The upper hull of an outdoor inspection robot needs a deck, a nose and a tail that carry its sensors and switches. Separate side walls, in aluminium, close it 150 mm either side of the centre line.

Datum: hull's middle; y is rearward. Deck face 454 mm above the floor; lower edge on a gasket at 302 mm.

- Deck: column, four M8 on a 100 mm square and a 30 mm cable way at y −20; lidar base, four M5 at x ±36, y −238 and −202, and a 16 mm lead way at y −194; M22 stop button at (118, −258); M16 antennas at (±119, 266); M22 vent at (−85, 76).
- Nose, distances down its slope: M56 lamps at x ±90, 112 down; M8 light sensor at x −69, 24 down; camera glass 82 × 20 mm, 50 down.
- Tail: three M22 fittings at x −85, 0 and 85, 85 down.
- Deck load 100 N; a beam below takes the column's load.
- Rain. 30 a year.

Deck, nose and tail come from one strip of 2 mm 5052, so no seam crosses the top where rain would stand. The sheet is 300 mm wide to meet the side walls, and it welds to them.

There are just two bends, with a 16 mm inner radius. Nose and tail lean 9°, from 297 mm off the middle at the deck to 321 mm at the foot. The two ends have the same slope.

Every opening is laser-cut in the flat, so their positions need no drilling jig. The panel fittings get their thread plus 0.3 mm and are held by ring nuts. The camera's window is an 84 × 22 mm slot with round ends, 1 mm clear of the glass all round. The M8 holes are 9 mm and the M5 holes 5.5 mm. The sheet has no stiffening of its own at the column, since the beam beneath takes that load.

CAD program (FreeCAD, mm):

```python
"""Hull cover."""

import math
import FreeCAD as App
import Part
from FreeCAD import Vector

CLEAR = {3: 3.4, 4: 4.5, 5: 5.5, 6: 6.6, 8: 9.0}
SIDES = (-1, 1)
SHEET = 2
HULL_TOP = 300
SEAL_GAP = 2
DECK_Z, COVER_W, COVER_R = 454, 300, 16
COVER_Z = HULL_TOP + SEAL_GAP
COVER = [(-321, COVER_Z + 0.2), (-297, DECK_Z), (297, DECK_Z), (321, COVER_Z + 0.2)]
NOSE_LEAN = math.degrees(math.atan2(COVER[1][0] - COVER[0][0], COVER[1][1] - COVER[0][1]))
LAMP_X = 90
LAMP_DOWN = 112
LAMP_THREAD = 56
CAMERA_DOWN = 50
WINDOW_L = 84
WINDOW_H = 22
LIGHT_SENSOR = (-69, 24)
ISOLATOR, CHARGE_SOCKET, VOLTMETER = (-85, 85), (85, 85), (0, 85)  # on the tail
LIDAR_Y = -224
LIDAR_SCREWS = [(x, y) for x in (-36, 36) for y in (-14, 22)]
LIDAR_LEAD = (0, 30)
LEAD_HOLE = 16
STOP_BUTTON, ANTENNA, DECK_VENT = (118, -258), (119, 266), (-85, 76)
HEAD_Y = -20
FOOT_PITCH = 100
CABLE_HOLE = 30
X = Vector(1, 0, 0)
THROUGH = 1  # how far the cutters stand out of the sheet on each side


def polar(r, angle):
    return r * math.cos(math.radians(angle)), r * math.sin(math.radians(angle))


def corners(across, along=None):
    return [(a * across / 2, b * (along or across) / 2) for a in SIDES for b in SIDES]


def inset(points, by):
    """The same line on YZ moved to its right."""
    ways = [(b - a).normalize().cross(X) for a, b in zip(points, points[1:])]
    met = [p + (m + n) * (by / (1 + m.dot(n))) for p, m, n in zip(points[1:], ways, ways[1:])]
    return [points[0] + ways[0] * by, *met, points[-1] + ways[-1] * by]


def bent_line(points, r):
    """The edges of an open line with an arc at each bend."""
    edges = []
    start = points[0]
    for before, corner, after in zip(points, points[1:], points[2:]):
        u = (before - corner).normalize()
        v = (after - corner).normalize()
        half = u.getAngle(v) / 2
        reach = r / math.tan(half)
        middle = corner + (u + v).normalize() * (r / math.sin(half) - r)
        edges.append(Part.LineSegment(start, corner + u * reach).toShape())
        edges.append(Part.Arc(corner + u * reach, middle, corner + v * reach).toShape())
        start = corner + v * reach
    edges.append(Part.LineSegment(start, points[-1]).toShape())
    return edges


def folded(points, t, r):
    """The section on YZ of a folded sheet that lies to the right of the line; r is the inner radius."""
    outer = [Vector(0, y, z) for y, z in points]
    inner = inset(outer, t)
    return Part.Face(Part.Wire([
        *bent_line(outer, r + t),
        Part.LineSegment(outer[-1], inner[-1]).toShape(),
        *bent_line(inner[::-1], r),
        Part.LineSegment(inner[0], outer[0]).toShape()]))


def hole(at, d):
    cutter = Part.makeCylinder(d / 2, SHEET + 2 * THROUGH, Vector(0, 0, -SHEET - THROUGH))
    return cutter.transformed(at.toMatrix())


def slot(at, length, height):
    r = height / 2
    h = length / 2 - r
    z = THROUGH
    wire = Part.Wire([
        Part.LineSegment(Vector(-h, -r, z), Vector(h, -r, z)).toShape(),
        Part.Arc(Vector(h, -r, z), Vector(h + r, 0, z), Vector(h, r, z)).toShape(),
        Part.LineSegment(Vector(h, r, z), Vector(-h, r, z)).toShape(),
        Part.Arc(Vector(-h, r, z), Vector(-h - r, 0, z), Vector(-h, -r, z)).toShape()])
    cutter = Part.Face(wire).extrude(Vector(0, 0, -SHEET - 2 * THROUGH))
    return cutter.transformed(at.toMatrix())


def on_nose(x, down, end=-1):
    """A place on the nose (end = -1) or the tail, z outward."""
    lean, rise = polar(1, NOSE_LEAN)
    return App.Placement(
        Vector(x, end * (COVER[2][0] + down * rise), DECK_Z - down * lean),
        App.Rotation(X, -end * (90 - NOSE_LEAN)))


def on_deck(x, y):
    return App.Placement(Vector(x, y, DECK_Z), App.Rotation())


COLUMN_BOLTS = corners(FOOT_PITCH)
LIDAR_SPOTS = [(x, LIDAR_Y + y) for x, y in LIDAR_SCREWS]
PANEL_PARTS = {  # place, thread
    "Headlight": ([on_nose(s * LAMP_X, LAMP_DOWN) for s in SIDES], LAMP_THREAD),
    "Light sensor": ([on_nose(*LIGHT_SENSOR)], 8),
    "Stop button": ([on_deck(*STOP_BUTTON)], 22),
    "Antenna": ([on_deck(s * ANTENNA[0], ANTENNA[1]) for s in SIDES], 16),
    "Deck vent": ([on_deck(*DECK_VENT)], 22),
    "Isolator": ([on_nose(*ISOLATOR, 1)], 22),
    "Charge socket": ([on_nose(*CHARGE_SOCKET, 1)], 22),
    "Voltmeter": ([on_nose(*VOLTMETER, 1)], 22)}


def make_hull_cover():
    section = folded(COVER, SHEET, COVER_R)
    section.translate(X * (-COVER_W / 2))
    cover = section.extrude(X * COVER_W)
    cutters = [hole(at, thread + 0.3) for places, thread in PANEL_PARTS.values() for at in places]
    cutters.append(slot(on_nose(0, CAMERA_DOWN), WINDOW_L, WINDOW_H))
    cutters += [hole(on_deck(x, y), CLEAR[5]) for x, y in LIDAR_SPOTS]
    cutters.append(hole(on_deck(LIDAR_LEAD[0], LIDAR_Y + LIDAR_LEAD[1]), LEAD_HOLE))
    cutters += [hole(on_deck(x, HEAD_Y + y), CLEAR[8]) for x, y in COLUMN_BOLTS]
    cutters.append(hole(on_deck(0, HEAD_Y), CABLE_HOLE))
    return cover.cut(cutters)


result = make_hull_cover()
Part.show(result)
```
